The impeller moves 60 l/min through a pool cleaner's pump at 2,000 rpm, turning clockwise seen from above. Take z = 0 at the washer it is clamped against, z pointing down to the inlet.

The shaft is 4 mm with a flat 1.5 mm from its axis, down to z = 6.5. Below that an M3 thread takes a 7 mm washer and a lock nut. Drive torque is 59 mN·m, with peaks of 100.

The pump's roof is 1.5 mm above z = 0 and its floor 14.5 mm below. The inlet is a 36 mm hole in the floor, and the volute wall comes to 28 mm from the axis. Fine sand passes through with the water. We build 20,000 machines a year, with one impeller in each.

Torque on a small flat decides the material. The flat is 6.5 mm long and 1.32 mm wide to each side of its middle, so 59 mN·m presses its edge with 3 × 59 / (6.5 × 1.32²) = 16 MPa, and a 100 mN·m peak with 26. Glass-filled polypropylene takes that and doesn't mind chlorine.

The hub is 8 mm long. It passes the end of the 4 mm seat by 1.5 mm, so the nut clamps the hub and not the shaft's step.

Five blades hang from a 46 mm disc, swept back against the rotation. They are 2 mm thick at the root and end at z = 13, 1.5 mm above the pump's floor. At 2,000 rpm the rim moves at 4.8 m/s. With the lower side open, the whole wheel draws from a two-part mould without slides.

The part in FreeCAD (millimetres):

```python
"""Impeller. Here z points up and the washer's face is at IMPELLER_TOP, so the brief's z is IMPELLER_TOP minus the program's."""

import math
import FreeCAD as App
import Part
from FreeCAD import Vector

IMPELLER_D, BLADES = 46, 5
IMPELLER_Z, IMPELLER_TOP = 158.5, 171.5
HUB_SEAT_D = 4
SHAFT_FLAT = 1.5
SHAFT_SEAT = 163.5


def tan(degrees):
    return math.tan(math.radians(degrees))


def polar(radius, degrees):
    return radius * math.cos(math.radians(degrees)), radius * math.sin(math.radians(degrees))


def post(root, tip, d, draft=0.75):
    """Round boss on the axis, down from root to tip; d at the tip, wider towards the root."""
    length = root - tip
    return Part.makeCone(d / 2 + length * tan(draft), d / 2, length, Vector(0, 0, root), Vector(0, 0, -1))


def blade_profile(z, half_width):
    """Closed outline of a round-ended blade at height z."""
    start, middle, end = [Vector(x, y, z) for x, y in (polar(10, 0), polar(16, 32), polar(r - 1.3, 56))]
    centre = Part.Circle(start, middle, end).Center

    def beside(point, out, along):
        u = (point - centre).normalize()
        return point + u * out + Vector(-u.y, u.x, 0) * along

    h = half_width
    return Part.Wire([
        Part.Arc(beside(start, h, 0), beside(middle, h, 0), beside(end, h, 0)).toShape(),
        Part.Arc(beside(end, h, 0), beside(end, 0, h), beside(end, -h, 0)).toShape(),
        Part.Arc(beside(end, -h, 0), beside(middle, -h, 0), beside(start, -h, 0)).toShape(),
        Part.Arc(beside(start, -h, 0), beside(start, 0, -h), beside(start, h, 0)).toShape(),
    ])


r = IMPELLER_D / 2
disc = post(IMPELLER_TOP, IMPELLER_TOP - 2.2, IMPELLER_D, 1)
hub = post(IMPELLER_TOP - 1, SHAFT_SEAT, 9.5)

blade_root = IMPELLER_TOP - 2
blade = Part.makeLoft([
    blade_profile(blade_root, 1),
    blade_profile(IMPELLER_Z, 1 - (blade_root - IMPELLER_Z) * tan(0.75)),
], True, True)
blades = [blade.rotated(Vector(0, 0, 0), Vector(0, 0, 1), i * 360 / BLADES) for i in range(BLADES)]

impeller = disc.multiFuse([hub] + blades).removeSplitter()

bore_depth = IMPELLER_TOP - SHAFT_SEAT
bore = Part.makeCylinder(HUB_SEAT_D / 2 + 0.04, bore_depth, Vector(0, 0, SHAFT_SEAT))
flat = Part.makeBox(2, HUB_SEAT_D, bore_depth, Vector(SHAFT_FLAT + 0.04, -HUB_SEAT_D / 2, SHAFT_SEAT))

result = impeller.cut(bore.cut(flat))
Part.show(result)
```
